This shaft carries a drone's front rotor and the moulded gear that drives it, at up to 5,700 rpm and 25 mN m, while the rotor pulls upward with 1.6 N. Measured upward from the gear's lower face, the gear's hub is 3.4 mm long with a 3.02 mm bore, bearings of 3 mm bore lie at 3.4 to 5.4 mm and 24.8 to 26.8 mm, and the rotor's hub, bored 3.05 mm, starts at 27.1 mm, is crossed by a 1.7 mm screw at 39.2 mm and is closed at 42.1 mm. The pod's floor lies 1.9 mm below the gear, the shaft may drop 0.3 mm, damp grass and dust get in, and 100,000 are needed a year.

The rotor's pull has to reach the lower bearing through the gear. A head 4.4 mm across under the gear takes it, so the press fit does not have to. The head is 0.9 mm thick and stays 0.7 mm above the pod's floor with the shaft at its lowest.

A head on a thin pin suggests cold heading from wire, which wastes little steel at this volume. Stainless 304 resists the damp.

Above the head, 3.2 mm of knurl, 3.1 mm across, grips the gear's bore. It ends 0.2 mm before the bearing. The rest is 2.99 mm, a slip fit in both bearings and the rotor's hub.

A 1.8 mm cross hole at 39.2 mm takes the rotor's screw. Peak torque causes only 5 MPa in the full section, so the weakening at the hole is acceptable. The shaft ends at 41.6 mm, 0.5 mm short of the closed hub, with a chamfer for threading on the parts.

The model, in build123d:

```python
"""Front rotor shaft. z = 0 is the head's face, on which the gear lies."""

import math
from build123d import *

FRONT, REAR = -1, 1
BEARING_BORE = 3
GEAR_Z = -10.8
SHAFT_D, SHAFT_HEAD, KNURL_D, KNURL_L, CROSS_HOLE_D = BEARING_BORE - 0.01, (4.4, 0.9), 3.1, 3.2, 1.8
HUB_Z = {FRONT: 25, REAR: 28}
CROSS_Z = 3.4
SHAFT_TOP = 5.8


def slope(degrees):
    return math.tan(math.radians(degrees))


def rod(at, d, start, end, draft=0.0, on=Plane.XY):
    """A round pin or hole, d across at start, that narrows toward end by its draft."""
    base = Plane(on.from_local_coords((*at[:2], start)), x_dir=on.x_dir, z_dir=on.z_dir * math.copysign(1, end - start))
    length = abs(end - start)
    return Solid.make_cone(d / 2, d / 2 - length * slope(draft), length, base) if draft else Solid.make_cylinder(d / 2, length, base)


def cut(solids):
    add(solids, mode=Mode.SUBTRACT)


ALONG = Plane((0, 0, 0), x_dir=(1, 0, 0), z_dir=(0, -1, 0))  # (x, z), extruded along -y


def shaft_profile(end, d=SHAFT_D):
    top = HUB_Z[end] + SHAFT_TOP - GEAR_Z
    return [(0, -SHAFT_HEAD[1]), (SHAFT_HEAD[0] / 2 - 0.2, -SHAFT_HEAD[1]), (SHAFT_HEAD[0] / 2, 0.2 - SHAFT_HEAD[1]), (SHAFT_HEAD[0] / 2, 0), (KNURL_D / 2, 0),
            *([(KNURL_D / 2, KNURL_L), (d / 2, KNURL_L)] if d < KNURL_D else []), (d / 2, top - 0.3), (d / 2 - 0.3, top), (0, top)]


end = FRONT

with BuildPart() as part:
    with BuildSketch(Plane.XZ):
        Polygon(*shaft_profile(end), align=None)
    revolve(axis=Axis.Z)
    cut(rod((0, HUB_Z[end] + CROSS_Z - GEAR_Z), CROSS_HOLE_D, -3, 3, on=ALONG))

result = part.part
```
